- Holds a lead-screw stepper motor at the end of a small linear stage.
- Datum: underside and centre line of the stage's bar.
- The bar is 8 mm thick and 35 or 46 mm wide; its end has two M4 threads at ±9, height 4.
- Motor: NEMA 17 flange 42.3 mm square, 22 mm pilot, four M3 threads on a 31 mm square, axis at height 33. Its 8 mm screw runs on over the bar.
- The stage's carriage, 27 mm wide and between heights 11 and 21, runs right up to this part and uses it as its end stop.
- On half of the stages the carriage carries a second stage, whose bar lies across this part's whole width between heights 45 and 53 and meets it 0.15 mm before the carriage does.
- Screw thrust: 60 N, 90 N at peak.
- Dry, indoors, under a tray where liquids are handled.
- 300 a year.

The thrust acts at height 33 and the fixing screws sit at height 4, so the part works as a short cantilever with a 29 mm lever. I mill it from 6061-T6 aluminium, 8 mm thick, 46 wide and 55 high, which covers the motor's flange. At the row of M4 holes about 37 mm of width is left, and the stress is 90 × 29 / (37 × 8² / 6) = 6.6 MPa. Stiffness is ample too, so the screw stays in line with its nut.

A 22.2 mm bore centres the motor by its pilot. The M3 screws come from the carriage's side and are countersunk. The carriage's edges pass in front of the lower two, and the second stage's bar in front of the upper two; a raised head would meet them before the plate did.

Two M4 clearance holes take the bar's screws from the motor's side.

CAD program (OpenSCAD, mm):

```openscad
// Stage motor plate.

$fn = 96;
eps = 0.01;

// ISO 273 medium clearance holes
CLEAR_3 = 3.4;
CLEAR_4 = 4.5;
SINK_3 = 6.72;  // ISO 10642 head

NEMA17_HOLES = [for (u = [-15.5, 15.5], v = [-15.5, 15.5]) [u, v]];
NEMA17_PILOT = 22;
STAGE_W = 46;
STAGE_T = 8;
STAGE_H = 55;
STAGE_AXIS = 33;
CORNER_R = 2;

// A hole down through the plate from its face at z = 0
module drill(d, depth) {
    translate([0, 0, -depth - eps])
        cylinder(d = d, h = depth + 2 * eps);
}

// A hole with a 90 degree countersink in the face at z = 0
module sunk_hole(d, sink, depth) {
    rotate_extrude()
        polygon([
            [0, eps],
            [sink / 2 + eps, eps],
            [d / 2, (d - sink) / 2],
            [d / 2, -depth - eps],
            [0, -depth - eps]
        ]);
}

module outline() {
    offset(r = CORNER_R)
        offset(delta = -CORNER_R)
            translate([-STAGE_W / 2, 0])
                square([STAGE_W, STAGE_H]);
}

// Drawn flat, then stood up with its thickness along x
rotate([90, 0, 90])
    difference() {
        linear_extrude(STAGE_T)
            outline();

        translate([0, 0, STAGE_T]) {
            for (y = [-9, 9])
                translate([y, STAGE_T / 2, 0])
                    drill(CLEAR_4, STAGE_T);

            translate([0, STAGE_AXIS, 0]) {
                drill(NEMA17_PILOT + 0.2, STAGE_T);
                for (p = NEMA17_HOLES)
                    translate(p)
                        sunk_hole(CLEAR_3, SINK_3, STAGE_T);
            }
        }
    }
```
